Please design the sole of a prosthetic foot, 1,500 a year. It is the tread under a sprung frame and ties the frame's toes to its heel, staying in tension at rest.

Datum: floor level at the rearmost point of the heel.
- Two toe caps, 20.3 wide x 8.5 high at the tip and 24 long, widening 1° a side rearward. Tip centres 204.5 mm forward, 12.7 up, 15.25 either side of the middle, pointing 6° down.
- One heel cap, 40.8 wide x 7.3 high at its end, with corners of R18.4 in plan, 16 long, widening 1 mm a side and thickening 0.3 a side forward. End centre 7.4 forward, 6.3 up, rising 9° forward.

The caps are pushed in by hand while the sole is bent up at the ball. The heel travels 15 mm and each toe half must rise 8° alone. The wearer weighs up to 150 kg. Foot shell room is 245 x 80 mm. Expect sweat and grit.

The sole must bend at every step, stretch slightly and grip three caps, so I choose a hard polyester elastomer, about 63 Shore D, injection moulded. It is 240 x 72 mm and some 5 to 8 mm thick outside its pockets, arched under the waist so that it stands on heel and ball.

Each pocket ends 0.8 mm short of its cap. The frame therefore stretches the sole by 1.6 mm over about 197, or 0.8 %, which keeps the caps seated. A 3 mm slit from 122 mm forward to the toe separates the halves.

The toe pockets open rearward under two humps and are formed by slides. The heel pocket faces forward inside a raised cup. A loose core forms it, leaves the mould with the piece and is drawn out on the bench. The pockets taper with the caps, which gives the cores their draft. The edges of the sole are rounded to 2.3 mm.

CAD program (FreeCAD, mm):

```python
"""Base spring."""

import math
import FreeCAD as App
import Part
from FreeCAD import Vector

LEAN = 6
SHIN_X, SHIN_Z = 65.8, 77.8
PAD_X = 20.5
BLADE_W = 55
FOREFOOT_T, FOREFOOT_TIP_T, FOREFOOT_TOP, FOREFOOT_L = 6.75, 3.2, 74, 136
COUPLING_T, COUPLING_TOP, COUPLING_L = 6.2, 75.5, 71
UPRIGHT_END, OFFSET_BEND, ANKLE_BEND, INSTEP_R, SLOPE = 23, (50, -24.5), (27, 81), 73, 11.5
TIP_W = 48
TIP_GAP = 13
FILM_T = 0.25
HEEL_TAIL_T = 4.5
HEEL_FLAT = 25.5
HEEL_ARCH_R = 106
HEEL_RISE = 17
HEEL_RUN = 13
HEEL_SWEEP_R = 125
HEEL_TAIL_SLOPE = 9
HEEL_TAIL_L = 19
HEEL_TAIL_W, HEEL_TAIL_R = 38, 17
DRAFT = 1
FOOT_L = 240
SOLE_UNDER = ((-2, 2.3), (6, 0.7), (18, 0), (30, 0.7), (50, 3.9), (63, 6), (76, 6.8), (88, 6.3), (100, 4.9), (108, 3.6), (116, 2.9), (138, 0.9), (165, 0), (188, 0.9), (210, 4.3), (224, 7.2), (234, 10.2), (242, 13.3))
SOLE_TOP = ((-2, 7.4), (15, 6.2), (29, 6.3), (43, 7.7), (58, 10), (76, 12.1), (94, 10.8), (108, 9.3), (136, 6.4), (156, 5.7), (170, 7), (187, 8.4), (210, 11.9), (224, 14.7), (242, 19))
HEEL_R, WAIST_X, WAIST_W, BALL_X, BALL_W, TOE_R = 30.5, 90, 57, 170, 70, 36
SOLE_EDGE_R = 2.3
BASE_SLIT_W, BASE_SLIT_X = 3, 122
CUP_R, CUP_H, CUP_SHOULDER, CUP_FOOT = 27.5, 18.2, (23, 15.2), 4
CUP_WALL_TOP = ((20, 18.4), (28, 16.8), (40, 16.2), (58, 15.7), (72, 14.8), (83, 11))
TROUGH_W, TROUGH_R, MOUTH_X = 46, 8, 20
HUMP_FRONT, HUMP_FRONT_LEAN, HUMP_H, HUMP_X, HUMP_FALL, HUMP_FOOT = 216.5, 25, 23.8, 181, 4.5, 4
HUMP_RAMP, MOUTH_SKEW = ((158, 4.6), (168, 9.8), (175, 15), (178, 20.5), (181, 24.2)), 7
HUMP_INNER, HUMP_OUTER, HUMP_LEAN, HUMP_EDGE_R = 1, 31.7, 13, 4.5
HUMP_BLEND_R, HUMP_BLEND_Z, HUMP_BLEND_SLOPE = 3, 7.3, 7  # the blend into the sole, and its height at the mouth
RIDGE_Z, RIDGE_SLOPE, RIDGE_W, RIDGE_FLANK, RIDGE_RUN_OUT = 11.8, 10, 2, 13, 36
RIDGES = ((32, 1.1), (28, 2.3), (24, 3.3))  # radius about the toe's centre, and height
CAP_WALL, TOE_CAP_END, HEEL_CAP_END, BASE_STRETCH = 1.4, 4.5, 2.2, 0.8  # the caps are drawn so far into their pockets' ends
TOE_CAP_L, TOE_CAP_H, TOE_CAP_R, TOE_CAP_RISE, TOE_CAP_PITCH, HEEL_CAP_L = 24, 8.5, 2, 1.3, 6, 16


def way(degrees):
    return Vector(math.cos(math.radians(degrees)), math.sin(math.radians(degrees)), 0)


def course(start, heading, legs, aside=0):
    """The ends of each leg as (point, heading), on a line that runs so far to the left of the course."""
    point = start + way(heading + 90) * aside
    marks = [(point, heading)]
    for leg in legs:
        if isinstance(leg, tuple):
            radius, turn = leg
            arm = math.copysign(radius, turn) - aside
            point = point + (way(heading + 90) - way(heading + turn + 90)) * arm
            heading += turn
        else:
            point = point + way(heading) * leg
        marks.append((point, heading))
    return marks


def place(x, y, z, pitch=0):
    """A placement that is turned about the y axis."""
    return App.Placement(Vector(x, y, z), App.Rotation(Vector(0, 1, 0), pitch))


def frame_at(point, heading):
    """A place in the side view, with its x along the heading."""
    return place(point.x, 0, point.y, -heading)


def on_shin(x, h):
    """A point of the side view, ahead of the shin axis and up it."""
    return Vector(SHIN_X, SHIN_Z, 0) + way(LEAN) * x + way(LEAN + 90) * h


INSTEP_BEND = (INSTEP_R, 90 - LEAN - SLOPE - OFFSET_BEND[1] - ANKLE_BEND[1])
COUPLING_UNDER = -FILM_T - COUPLING_T
FOREFOOT_X = PAD_X + FOREFOOT_T


def blade_course(top, length, aside):
    """From a height on the shin to a length beyond the instep, beside the forefoot spring's rear face."""
    return course(on_shin(-FOREFOOT_X, top), LEAN - 90, [top - UPRIGHT_END, OFFSET_BEND, ANKLE_BEND, INSTEP_BEND, length], aside)


COUPLING_END = blade_course(COUPLING_TOP, COUPLING_L, COUPLING_UNDER)[-1][0]
TOE_TIP = blade_course(FOREFOOT_TOP, FOREFOOT_L, 0)[-1][0]
TOE = frame_at(TOE_TIP, -SLOPE)
HEEL_LEGS = [HEEL_FLAT, (HEEL_ARCH_R, SLOPE + HEEL_RISE), HEEL_RUN, (HEEL_SWEEP_R, HEEL_TAIL_SLOPE - HEEL_RISE), HEEL_TAIL_L]
HEEL_TOP = course(COUPLING_END, 180 - SLOPE, HEEL_LEGS)
TAIL = frame_at(HEEL_TOP[-1][0] + way(HEEL_TAIL_SLOPE - 90) * (HEEL_TAIL_T / 2), HEEL_TAIL_SLOPE)
TINE_W = (TIP_W - TIP_GAP) / 2
TINE_Y = (TIP_W + TIP_GAP) / 4
TOE_CAPS = [TOE * place(0, side * TINE_Y, FOREFOOT_TIP_T / 2) for side in (-1, 1)]
TOE_PLUG = place(0, 0, 0, TOE_CAP_PITCH - SLOPE) * place(0, 0, TOE_CAP_RISE)
ACROSS = 100


def side_view(points, y=-ACROSS / 2):
    return [Vector(x, y, z) for x, z in points]


def plan_view(points, z=0):
    return [Vector(x, y, z) for x, y in points]


def spline(points, **tangents):
    curve = Part.BSplineCurve()
    curve.interpolate(points, **tangents)
    return curve.toShape()


def closed(points):
    return Part.makePolygon(points + points[:1])


def rounded_rectangle(x1, x2, width, radius, z):
    y = width / 2 - radius
    centres = [(x2 - radius, y), (x1 + radius, y), (x1 + radius, -y), (x2 - radius, -y)]
    arcs = [Part.makeCircle(radius, Vector(cx, cy, z), Vector(0, 0, 1), 90 * i, 90 * i + 90) for i, (cx, cy) in enumerate(centres)]
    edges = []
    for arc, following in zip(arcs, arcs[1:] + arcs[:1]):
        edges += [arc, Part.makeLine(arc.Vertexes[-1].Point, following.Vertexes[0].Point)]
    return Part.Wire(edges)


def drafted_block(x1, x2, width, radius, height):
    """A block with rounded corners that widens upward by the draft."""
    grow = height * math.tan(math.radians(DRAFT))
    low = rounded_rectangle(x1, x2, width, radius, 0)
    high = rounded_rectangle(x1 - grow, x2 + grow, width + 2 * grow, radius + grow, height)
    return Part.makeLoft([low, high], True, True)


def toe_plug(length, stretch=0.0):
    """The tapered outside of a toe cap, about the tine's tip; it lies flatter than the tine."""
    plug = drafted_block(-TOE_CAP_H / 2, TOE_CAP_H / 2, TINE_W + 2 * CAP_WALL, TOE_CAP_R, length)
    return plug.transformed((TOE_PLUG * place(TOE_CAP_END - stretch, 0, 0, -90)).toMatrix())


def heel_plug(length, stretch=0.0):
    """The tapered outside of the heel cap, about the tail's end."""
    end, high = stretch - HEEL_CAP_END, HEEL_TAIL_T / 2 + CAP_WALL
    half, flare = HEEL_TAIL_W / 2 + CAP_WALL, (BLADE_W - HEEL_TAIL_W) / 2 / COUPLING_END.x
    plan = plan_view([(end, -half), (end + ACROSS, -half - flare * ACROSS), (end + ACROSS, half + flare * ACROSS), (end, half)], -2 * high)
    plug = Part.Face(closed(plan)).extrude(Vector(0, 0, 4 * high))
    corners = [e for e in plug.Edges if e.CenterOfMass.x < end + 0.01 and abs(e.CenterOfMass.y) > 1]
    plug = plug.makeFillet(HEEL_TAIL_R + CAP_WALL, corners)
    far = high + length * math.tan(math.radians(DRAFT))
    wedge = side_view([(end, -high), (end + length, -far), (end + length, far), (end, high)])
    return plug.common(Part.Face(closed(wedge)).extrude(Vector(0, ACROSS, 0)))


def sole():
    toe_x = FOOT_L - TOE_R
    right, left = [
        spline(
            plan_view([(HEEL_R, side * HEEL_R), (WAIST_X, side * WAIST_W / 2), (BALL_X, side * BALL_W / 2), (toe_x, side * TOE_R)], -1),
            InitialTangent=Vector(1, 0, 0),
            FinalTangent=Vector(1, 0, 0),
        )
        for side in (-1, 1)
    ]
    heel = Part.makeCircle(HEEL_R, Vector(HEEL_R, 0, -1), Vector(0, 0, 1), 90, 270)
    toe = Part.makeCircle(TOE_R, Vector(toe_x, 0, -1), Vector(0, 0, 1), -90, 90)
    plate = Part.Face(Part.Wire([heel, right, toe, left])).extrude(Vector(0, 0, HUMP_H))

    under, top = side_view(SOLE_UNDER), side_view(SOLE_TOP)
    profile = Part.Wire([spline(under), Part.makeLine(under[-1], top[-1]), spline(top), Part.makeLine(top[0], under[0])])
    plate = plate.common(Part.Face(profile).extrude(Vector(0, ACROSS, 0)))
    top, under = sorted(plate.Faces, key=lambda f: f.Area)[-2:]
    return plate.makeFillet(SOLE_EDGE_R, top.Edges + under.Edges)


def in_sole(rear, front):
    """Points of a line that runs inside the sole's thickness, from the front back."""
    return [(x, z + SOLE_EDGE_R) for x, z in SOLE_UNDER if rear <= x <= front][::-1]


def heel_cup():
    """The heel pocket's dome, and the two walls that run forward from it."""
    foot = [Vector(HEEL_R, y, z) for y, z in ((0, CUP_H), (0, CUP_FOOT), (CUP_R, CUP_FOOT), (CUP_R - 0.3, 2 * CUP_FOOT))]
    dome = [Vector(HEEL_R, y, z) for y, z in ((CUP_R - 0.3, 2 * CUP_FOOT), CUP_SHOULDER, (CUP_R / 3, CUP_H - 0.2), (0, CUP_H))]
    outline = spline(dome, InitialTangent=Vector(0, -0.3, CUP_FOOT), FinalTangent=Vector(0, -1, 0))
    section = Part.Face(Part.Wire(Part.makePolygon(foot).Edges + [outline]))
    cup = section.revolve(Vector(HEEL_R, 0, 0), Vector(0, 0, 1), 180)
    wall = section.extrude(Vector(CUP_WALL_TOP[-1][0] - HEEL_R, 0, 0))
    cup = cup.fuse([wall, wall.mirror(Vector(0, 0, 0), Vector(0, 1, 0))])

    rest = [CUP_WALL_TOP[-1], *in_sole(HEEL_R, CUP_WALL_TOP[-1][0]), (0, SOLE_EDGE_R), (0, CUP_H + 1), CUP_WALL_TOP[0]]
    profile = Part.Wire([spline(side_view(CUP_WALL_TOP))] + Part.makePolygon(side_view(rest)).Edges)
    cup = cup.common(Part.Face(profile).extrude(Vector(0, ACROSS, 0)))
    return cup.cut(drafted_block(MOUTH_X, MOUTH_X + FOOT_L, TROUGH_W, TROUGH_R, CUP_H + 1))


def toe_hump():
    """The outside of the far toe pocket."""
    rear, high = HUMP_RAMP[0][0], HUMP_H + 2 - HUMP_FOOT
    side_lean, front_lean = (high * math.tan(math.radians(lean)) for lean in (HUMP_LEAN, HUMP_FRONT_LEAN))
    ground = place(HUMP_X, 0, HUMP_BLEND_Z, -HUMP_BLEND_SLOPE)
    low = plan_view([(rear, HUMP_INNER), (HUMP_FRONT, HUMP_INNER), (HUMP_FRONT, HUMP_OUTER), (rear, HUMP_OUTER)], HUMP_FOOT)
    top = plan_view([(rear, HUMP_INNER), (HUMP_FRONT - front_lean, HUMP_INNER), (HUMP_FRONT - front_lean, HUMP_OUTER - side_lean), (rear, HUMP_OUTER - side_lean)], HUMP_FOOT + high)
    hump = Part.makeLoft([closed(low), closed(top)], True, True)
    above = Part.makeBox(ACROSS, ACROSS, ACROSS, Vector(-ACROSS / 2, -ACROSS / 2, 0))
    hump = hump.cut(above.transformed(place(HUMP_X, 0, HUMP_H, HUMP_FALL).toMatrix()))
    hump = hump.makeFillet(HUMP_EDGE_R, [e for e in hump.Edges if e.CenterOfMass.x > rear + 1 and e.CenterOfMass.z > HUMP_FOOT + 1])

    slab = Part.makeBox(ACROSS, ACROSS, HUMP_H, Vector(-ACROSS / 2, -ACROSS / 2, -HUMP_H))
    hump = hump.fuse(slab.transformed(ground.toMatrix())).removeSplitter()
    normal = ground.Rotation.multVec(Vector(0, 0, 1))
    blend = [
        e
        for e in hump.Edges
        if rear + 1 < e.CenterOfMass.x < HUMP_FRONT
        and 0 < e.CenterOfMass.y < HUMP_OUTER
        and all(abs((v.Point - ground.Base).dot(normal)) < 0.001 for v in e.Vertexes)
    ]
    hump = hump.makeFillet(HUMP_BLEND_R, blend)
    plan = plan_view([(rear, HUMP_INNER - 0.5), (HUMP_FRONT, HUMP_INNER - 0.5), (HUMP_FRONT, HUMP_OUTER), (HUMP_FRONT - TOE_R / 4, HUMP_OUTER + 1.5), (HUMP_X, HUMP_OUTER + 1.5), (rear, HUMP_OUTER)])
    hump = hump.common(Part.Face(closed(plan)).extrude(Vector(0, 0, 2 * HUMP_H)))

    # The mouth sweeps down to the sole, and its outer side stands further forward
    rest = [HUMP_RAMP[-1], (HUMP_X, 2 * HUMP_H), (rear - 2 * HUMP_FOOT, 2 * HUMP_H), (rear - 2 * HUMP_FOOT, 0), (rear, 0), HUMP_RAMP[0]]
    mouth = Part.Wire([spline(side_view(HUMP_RAMP, 0))] + Part.makePolygon(side_view(rest, 0)).Edges)
    hump = hump.cut(Part.Face(mouth).extrude(way(90 - MOUTH_SKEW) * ACROSS))
    below = side_view([(rear, -1), (FOOT_L, -1), *in_sole(rear, FOOT_L)])
    return hump.cut(Part.Face(closed(below)).extrude(Vector(0, ACROSS, 0)))


def ridge_section(radius, high):
    """A ridge's section across the toe's centre, with its top corners rounded."""
    half = round_r = RIDGE_W / 2
    spread = (high + SOLE_EDGE_R) * math.tan(math.radians(RIDGE_FLANK))
    setback = round_r * math.tan(math.radians((90 - RIDGE_FLANK) / 2))
    middle = way((90 + RIDGE_FLANK) / 2) * round_r
    flank = math.radians(RIDGE_FLANK)
    foot = (half + spread, -SOLE_EDGE_R)
    start = (half + setback * math.sin(flank), high - setback * math.cos(flank))
    mid = (half - setback + middle.x, high - round_r + middle.y)
    end = (half - setback, high)
    a, b, c, d = [Vector(0, -radius + y, z) for y, z in (foot, start, mid, end)]
    h, g, f, e = [Vector(0, -radius - y, z) for y, z in (foot, start, mid, end)]
    return Part.Face(Part.Wire([
        Part.makeLine(a, b),
        Part.Arc(b, c, d).toShape(),
        Part.makeLine(d, e),
        Part.Arc(e, f, g).toShape(),
        Part.makeLine(g, h),
        Part.makeLine(h, a),
    ]))


def toe_ridges():
    """Three stepped ridges that follow the toe's outline and run out beside the pockets."""
    ridges = []
    for radius, high in RIDGES:
        section = ridge_section(radius, high)
        run_out = section.extrude(Vector(-RIDGE_RUN_OUT, 0, 0))
        ridges += [
            section.revolve(Vector(0, 0, 0), Vector(0, 0, 1), 180),
            run_out,
            run_out.mirror(Vector(0, 0, 0), Vector(0, 1, 0)),
        ]
    ridges = ridges[0].multiFuse(ridges[1:]).removeSplitter()
    return ridges.transformed(place(FOOT_L - TOE_R, 0, RIDGE_Z, -RIDGE_SLOPE).toMatrix())


def toe_pockets(length):
    return [cap.toMatrix() and toe_plug(length, BASE_STRETCH).transformed(cap.toMatrix()) for cap in TOE_CAPS]


def heel_pocket():
    return heel_plug(2 * HEEL_CAP_L, BASE_STRETCH).transformed(TAIL.toMatrix())


def base_outside():
    hump = toe_hump()
    base = sole().fuse(heel_cup())
    base = base.fuse([hump, hump.mirror(Vector(0, 0, 0), Vector(0, 1, 0))])
    base = base.fuse(toe_ridges()).removeSplitter()
    return base.cut(drafted_block(BASE_SLIT_X, BASE_SLIT_X + FOOT_L, BASE_SLIT_W, BASE_SLIT_W / 2 - 0.1, HUMP_H + 1))


base = base_outside().cut([*toe_pockets(2 * TOE_CAP_L), heel_pocket()])

result = base.removeSplitter()
Part.show(result)
```
